In a pool cleaner's water passage a loose wedge, the hammer, swings about its nose. This part stops it from dropping out, yet lets water and 12 mm seeds past. Datum: floor at Z 0 on the disc's axis, X forward; mm.
- Hammer: 42 wide. Its back is an arc of radius 70 about X 75.7, Z 108.7, and it must never be pinched.
- Passage in the foot: 44.6 wide at Z 15, narrowing upward by 0.6 degrees a side; front wall at X 46.8 up to Z 42.7, and from there leaning forward, at 63 degrees to the floor.
- Roof of the hammer's chamber, over the passage: a plane that rises forward at 23 degrees and runs 4 above the arc's centre, measured square to the plane.
- Holding points: two sills at Z 68 with their edge at X -17, in the rear corners; a boss for a 3.5 screw at X 50.7, Y 0, seat at Z 13.5.
- The owner removes it downward with one screwdriver, through an opening 44.4 wide to X 47.3, then 15 narrowing to 6.6 at X 54.6.
- The flow pushes it toward the hammer with 6 N, or 34 N with a leaf across it.
- Chlorinated water. Yearly need: 50,000.

The hammer's back is an arc, so the baffle's face is one too: radius 71.5 mm about the same centre, which leaves 1.5 mm at every angle of swing.

The flow tries to close that gap. A bare bar across the passage would bend, so the cross bar stands on two deep side plates, 2.5 mm thick, whose front edges bear on the foot's wall. Under a leaf's 34 N I expect about 0.9 mm of movement, still to be tested. On each side of the bar a slot 34.6 mm wide passes the seeds.

One screw has to be enough. Two fingers at the rear are plain hooks: the part goes in tilted by 8 degrees, they slide over the sills, and the heel swings up to the boss. The screw's ear narrows toward its end to pass the opening.

It is an injection moulding in ASA. The parting follows the lower edge of the side plates, and the core forms the room between them.

The part in CadQuery (millimetres):

```python
"""Baffle. It keeps the hammer in its notch. Two deep side plates, whose front edges lie on the foot's wall, hold the cross bar off the hammer against the flow."""

import math
import cadquery as cq

MAST_ANGLE, MAST_HEIGHT = 45, 33
WALL = 2.5
DRAFT = 0.6
LEG_FRONT = 49.3
LATCH_X = -11.5
LATCH_SILL = 68
CLEAR_D = 3.9
BAFFLE_SCREW_X, EAR_Z = 50.7, 11
VEE_HALF, VEE_TILT = 20, 2
NOTCH_S = 107
NOTCH_R = 4
HAMMER_LENGTH = 70
BAFFLE_R, BAFFLE_HALF, BAFFLE_RAIL, HORN_GAP = HAMMER_LENGTH + 1.5, 21.7, 17.3, 0.3
FINGER_TIP, BAFFLE_BAR, BAFFLE_HEEL, BAFFLE_FRONT, BAFFLE_WEB_TOP = -18.7, (13.3, 35), 27, LEG_FRONT - WALL, 24
EAR_END, EAR_HALF = 54.1, (7, 2.8)


def sin(degrees):
    return math.sin(math.radians(degrees))


def cos(degrees):
    return math.cos(math.radians(degrees))


def tan(degrees):
    return math.tan(math.radians(degrees))


MAST = cq.Plane(origin=(0, 0, MAST_HEIGHT), xDir=(-sin(MAST_ANGLE), 0, cos(MAST_ANGLE)), normal=(cos(MAST_ANGLE), 0, sin(MAST_ANGLE)))
NOTCH = MAST.toWorldCoords((0, 0, NOTCH_S))
ROOF_ANGLE = MAST_ANGLE - VEE_TILT - VEE_HALF


def taper(half, z0, z1, draft=DRAFT):
    """A slab across Y that is 2 x half wide at z0 and narrows by the draft toward z1."""
    far = half - abs(z1 - z0) * tan(draft)
    return cq.Workplane("YZ").polyline([(-half, z0), (half, z0), (far, z1), (-far, z1)]).close().extrude(200, both=True)


def vee_point(angle, out, x):
    """The point at x on the chamber's roof (out > 0) or front wall (out < 0), so far out from the notch's centre."""
    return x, NOTCH.z + (x - NOTCH.x) * tan(angle) + out / cos(angle)


def arc_point(radius, x):
    """The point at x on a circle about the notch, below it."""
    return x, NOTCH.z - math.sqrt(radius ** 2 - (x - NOTCH.x) ** 2)


def baffle_horn():
    """Where the baffle's rails end, just under the chamber's roof."""
    out = NOTCH_R - HORN_GAP
    return vee_point(ROOF_ANGLE, out, NOTCH.x - math.sqrt(BAFFLE_R ** 2 - out ** 2) * cos(ROOF_ANGLE) - out * sin(ROOF_ANGLE))


def baffle_underside():
    """The lower edge of the baffle's side plates, from the fingers' tips to the heel."""
    return [(FINGER_TIP, LATCH_SILL), (LATCH_X + 1, LATCH_SILL), arc_point(BAFFLE_R + WALL, baffle_horn()[0] - 0.7), (BAFFLE_HEEL, EAR_Z)]


def baffle_room():
    """The waterway between the baffle's side plates, under its rails and cross bar."""
    outer, web = BAFFLE_R + WALL, BAFFLE_FRONT - WALL
    shoulder, middle, front = baffle_underside()[2], arc_point(outer, BAFFLE_BAR[0]), arc_point(outer, web - 0.5)
    return (
        cq.Workplane("XZ")
        .moveTo(*shoulder)
        .threePointArc(middle, front)
        .lineTo(web, EAR_Z)
        .lineTo(0, EAR_Z)
        .close()
        .extrude(BAFFLE_HALF, both=True)
        .intersect(taper(BAFFLE_HALF - WALL, EAR_Z, NOTCH.z))
    )


tip, knee, shoulder, heel = baffle_underside()
arc = [baffle_horn(), arc_point(BAFFLE_R, BAFFLE_BAR[0]), arc_point(BAFFLE_R, BAFFLE_FRONT + 0.5)]
baffle = (
    cq.Workplane("XZ")
    .polyline([arc[0], vee_point(ROOF_ANGLE, NOTCH_R - HORN_GAP, arc[0][0] - 1.5), (knee[0] - 1, LATCH_SILL + WALL),
               (FINGER_TIP + 1.5, LATCH_SILL + WALL), (FINGER_TIP, LATCH_SILL + 0.6), tip, knee, shoulder, heel, (arc[2][0], EAR_Z), arc[2]])
    .threePointArc(arc[1], arc[0])
    .close()
    .extrude(BAFFLE_HALF + 1, both=True)
)
plan = (
    cq.Workplane("XY", origin=((FINGER_TIP - 10 + BAFFLE_FRONT) / 2, 0, EAR_Z))
    .rect(BAFFLE_FRONT - FINGER_TIP + 10, 2 * BAFFLE_HALF)
    .extrude(90, taper=DRAFT)
)
baffle = baffle.intersect(plan).cut(baffle_room())

# a slot each side of the cross bar: they pass stones of 12 and 13 mm
for x0, x1, z in ((FINGER_TIP - 15, BAFFLE_BAR[0], EAR_Z), (BAFFLE_BAR[1], EAR_END, BAFFLE_WEB_TOP)):
    opening = cq.Sketch().rect(x1 - x0, 2 * BAFFLE_RAIL).vertices().fillet(2).reset()
    baffle = baffle.cut(cq.Workplane("XY", origin=((x0 + x1) / 2, 0, z)).placeSketch(opening).extrude(90, taper=-DRAFT))

# the ear for its screw stands out from the web between the plates
ear = [(BAFFLE_FRONT - 1, -EAR_HALF[0]), (EAR_END, -EAR_HALF[1])]
baffle = baffle.union(
    cq.Workplane("XY", origin=(0, 0, EAR_Z))
    .polyline([*ear, *[(x, -y) for x, y in reversed(ear)]])
    .close()
    .extrude(WALL, taper=DRAFT)
)
baffle = baffle.cut(cq.Workplane("XY", origin=(BAFFLE_SCREW_X, 0, EAR_Z)).circle(CLEAR_D / 2).extrude(WALL))

result = baffle
```
